Under a robot's forearm plate a nut spins round the tool shaft. It needs a guard that also keeps its grease off the work below. Heights are from the plate's underside, down is minus.

- The nut's fixed ring, 48 mm across, stands out to -3.
- The spinning nut is 36 mm across down to -24. A 35 mm buffer and washer follow, down to -37; the shaft's stop must reach the washer from below.
- On a 56 mm circle, M4 screw heads 4 mm high sit at 30°, 150° and 270°. These hold the nut and must stay in when the guard is off.
- At 90°, 210° and 330° the plate has clear holes to M4 threads in the nut's flange, from +14 to +20. A pulley turns right above them, from +21.
- The inner link sweeps past at -46.
- The nut must be greased with the guard on.
- 100 a year; visible, indoors.

Every neighbour is round, so this is a turned cup in 6061, drilled afterwards and painted outside. The seat, the top face and the port's thread are masked: the seat has only 0.05 mm a side to spare, which a coat of paint would fill.

It measures 71 mm across and 31 mm deep, with a 47 mm nose that runs 5 mm further down. It ends at -36, 10 mm above the link. The nose's 40 mm bore clears the buffer by 2.5 mm and leaves the washer open to the shaft's stop. Inside, a ledge 3 mm wide round the bore catches grease that runs down the wall.

A 48.1 mm seat, 5 mm deep, centres the cup on the fixed ring. Three 9 mm pockets cover the nut's own screw heads. The other three places take M4 x 35 screws: their heads sink 16 mm from below and clamp 15 mm of metal, so their ends just reach +20, 1 mm below the pulley. Longer screws would hit it.

A radial M4 port at -15 opens into the cavity for greasing. It is drilled 3.3 mm and tapped, as a plain 4 mm hole would be too wide for the thread of the set screw that closes it. Grease that is only pressed into the cavity stays outside the nut and drops out at the nose, so the nut's maker is asked for a 2 mm grease hole at -15, through to the nut's bore. That hole is turned to the port and reached with a nozzle at most 3 mm thick, 17.5 mm in from the cup's outside. The lower edge is rounded to 10 mm, as it faces the operator's hands.

CAD program (CadQuery, mm):

```python
"""Shroud."""

import math
import cadquery as cq

CORE = {3: 2.5, 4: 3.3, 5: 4.2, 6: 5, 8: 6.8}  # tap drills
CLEAR = {3: 3.4, 4: 4.5, 5: 5.5, 6: 6.6, 8: 9}
SINK = {3: (6.5, 3.5), 4: (8, 4.5), 5: (10, 5.5), 6: (11, 7)}
LEAD_IN = 0.5


def circle_of(diameter, count, start=0):
    turns = [math.radians(start + 360 * k / count) for k in range(count)]
    return [(diameter / 2 * math.cos(t), diameter / 2 * math.sin(t)) for t in turns]


SHROUD_D, SHROUD_H, SHROUD_EDGE, NOSE_D, NOSE_H, GREASE_DOWN = 71, 31, 10, 47, 5, 15
NUT_D = 48
NUT_SCREWS = circle_of(56, 6, 30)
SHROUD_SCREWS, SHROUD_POCKETS, SHROUD_POCKET_D, SHROUD_GRIP = NUT_SCREWS[1::2], NUT_SCREWS[0::2], 9, 15
SHROUD_PILOT, SHROUD_ROOM, SHROUD_FLOOR, NOSE_BORE = 5, 46, 3, 40


def section(*points):
    """Half the section of a round piece, as (diameter, z)."""
    return cq.Workplane("XZ").polyline([(d / 2, z) for d, z in points]).close()


def shroud_section():
    """z = 0 is the plate's underside; the end of the nut's fixed ring centres the cup."""
    pilot, low, floor = NUT_D + 0.1, -SHROUD_H - NOSE_H, SHROUD_FLOOR - SHROUD_H
    return [(NOSE_BORE, low), (NOSE_D - 2, low), (NOSE_D, low + 1), (NOSE_D, -SHROUD_H), (SHROUD_D, -SHROUD_H), (SHROUD_D, 0),
            (pilot + 2 * LEAD_IN, 0), (pilot, -LEAD_IN), (pilot, -SHROUD_PILOT), (SHROUD_ROOM, -SHROUD_PILOT), (SHROUD_ROOM, floor), (NOSE_BORE, floor)]


shroud = (
    section(*shroud_section())
    .revolve(360, (0, 0), (0, 1))
    .edges(cq.selectors.RadiusNthSelector(-1))
    .edges("<Z")
    .fillet(SHROUD_EDGE)
)

screws = cq.Workplane("XY", origin=(0, 0, -SHROUD_H)).pushPoints(SHROUD_SCREWS)
shroud = (
    shroud
    .cut(screws.circle(CLEAR[4] / 2).extrude(SHROUD_H))
    .cut(screws.circle(SINK[4][0] / 2).extrude(SHROUD_H - SHROUD_GRIP))
)

pockets = cq.Workplane("XY").pushPoints(SHROUD_POCKETS).circle(SHROUD_POCKET_D / 2).extrude(-SHROUD_PILOT)
shroud = shroud.cut(pockets)

# tapped M4; a 3 mm nozzle goes through it to the nut's grease hole
grease = (
    cq.Workplane("XZ", origin=(0, -SHROUD_D / 2, -GREASE_DOWN))
    .circle(CORE[4] / 2)
    .extrude(-(SHROUD_D / 2 - 10))
)
shroud = shroud.cut(grease)

result = shroud
```
